Behind the front skirt panel of our lathe there is an open gap to the bed. Please close it with one piece that also stiffens the panel, which is 2 mm sheet from z = 190 to 816 and gives when someone leans on it (allow 200 N).

Coordinates: x from the machine's left wall, y back from the panel's front face, z from the floor.

- Panel: inner face at y = 2.
- Bed: front wall at y = 199, from x = 236 to 1446.
- Left neighbour: a level guard ending at x = 232, top face at z = 372. Continue at that level.
- Right neighbour: a similar guard from x = 1454, starting at y = 82.
- The panel's corner joint fills everything from x = 1518.
- A chip pan slides forward through the bed, x = 768 to 1066, z = 300 to 432. It must stop with its front at y = 193, pushed by hand with about 100 N.

Drips of coolant are likely. Quantity: 120 a year.

A level shelf between panel and bed does all three jobs: it closes the gap, it stiffens the panel and it stops the pan. I make it from 2 mm DC01 sheet, laser-cut, folded and powder coated against the drips.

The top face lies at z = 372, level with the left guard. A 25 mm flange turned down along the front lies flat on the panel for welding. It splits the panel's 626 mm height into 182 and 444 mm.

The rear edge has the same flange, with its face at y = 193. It stops the pan and stays 6 mm off the rough bed. The pan's 100 N at the flange's lower edge bends a 297 mm width of 2 mm sheet to about 13 N/mm².

The shelf starts against the left guard at x = 232 and runs to 1514, which leaves 4 mm to the corner joint. Beyond x = 1450 it reaches back only to y = 78, so the right-hand guard can start behind it.

The part in build123d (millimetres):

```python
"""Front guard."""

import math
from build123d import *

T = 2  # sheet; bends have an inside radius of one thickness
WIDTH = 1550
WALL_Y = 78
BED_X, BED_Y = (232, 1450), (195, 1060)
GUARD_Z = 370
X, Y, Z = Vector(1, 0, 0), Vector(0, 1, 0), Vector(0, 0, 1)


def across(axis, at):
    return {"X": Plane.YZ.offset(at), "Y": Plane.XZ.offset(-at), "Z": Plane.XY.offset(at)}[axis]


def along(axis):
    return {"X": X, "Y": Y, "Z": Z}[axis]


def setback(angle, t, r):
    return (r + t if angle > 0 else r) * math.tan(math.radians(abs(angle)) / 2)


def bend_section(at, heading, side, angle, t, r):
    """Section of a bend that turns toward side, where the metal lies; and the point, heading and side after it."""
    centre = at + side * (r + t if angle > 0 else -r)
    hinge = Axis((0, 0, 0), heading.cross(side))
    outer, inner = ([centre + (p - centre).rotate(hinge, angle * k / 2) for k in range(3)] for p in (at, at + side * t))
    edges = [Edge.make_three_point_arc(*outer), Edge.make_line(outer[2], inner[2]), Edge.make_three_point_arc(*inner[::-1]), Edge.make_line(inner[0], outer[0])]
    return Face(Wire(edges)), outer[2], heading.rotate(hinge, angle), side.rotate(hinge, angle)


def leg_section(at, heading, side, length, t):
    return Face(Wire.make_polygon([at, at + heading * length, at + heading * length + side * t, at + side * t]))


def sheet(axis, at, inward, outline, flanges, t=T, r=None):
    """A panel with its outer face at `at` and its metal toward inward (1 or -1). flanges: {edge: [(angle, length), ...]};
    a leg may add how far it stops short of the edge's first and second corner. Box corners meet edge to edge."""
    r, plane, normal, n = r or t, across(axis, at), along(axis) * inward, len(outline)
    corners = [plane.from_local_coords(p) for p in outline]
    ways = [(corners[(k + 1) % n] - corners[k]).normalized() for k in range(n)]
    up = sum((corners[k - 1].cross(corners[k]) for k in range(n)), Vector()).normalized()
    outs = [w.cross(up) for w in ways]
    backs = [setback(flanges[k][0][0], t, r) if k in flanges else 0 for k in range(n)]
    base = [corners[k] - ways[k - 1] * (backs[k] / ways[k - 1].dot(outs[k])) - ways[k] * (backs[k - 1] / ways[k].dot(outs[k - 1])) for k in range(n)]
    solids = [Solid.extrude(Face(Wire.make_polygon(base)), normal * t)]
    for k, legs in flanges.items():
        way, span = ways[k], (corners[(k + 1) % n] - corners[k]).length
        first, last = (base[k] - corners[k]).dot(way), (base[(k + 1) % n] - corners[k]).dot(way)
        point, heading, side = corners[k] - outs[k] * backs[k], outs[k], normal
        for i, (angle, length, *short) in enumerate(legs):
            short = short or (0, 0)
            first, last = max(first, short[0]), min(last, span - short[1])
            closes = [(r - 0.1) * (i == 0 and angle == 90 and not s and j % n in flanges) for s, j in zip(short, (k - 1, k + 1))]
            section, point, heading, side = bend_section(point, heading, side, angle, t, r)
            solids.append(Solid.extrude(section.translate(way * first), way * (last - first)))
            flat = length - setback(angle, t, r) - (setback(legs[i + 1][0], t, r) if i + 1 < len(legs) else 0)
            solids.append(Solid.extrude(leg_section(point + way * (first - closes[0]), heading, side, flat, t), way * (last - first + sum(closes))))
            point += heading * flat
    add(solids)


(x0, x1), y = BED_X, BED_Y[0] - T
with BuildPart() as guard:  # stiffens the front panel and closes the gap to the bed
    sheet("Z", GUARD_Z + T, -1, [(x0, T), (WIDTH - 36, T), (WIDTH - 36, WALL_Y), (x1, WALL_Y), (x1, y), (x0, y)], {0: [(90, 25)], 4: [(90, 25)]})

result = guard.part
```
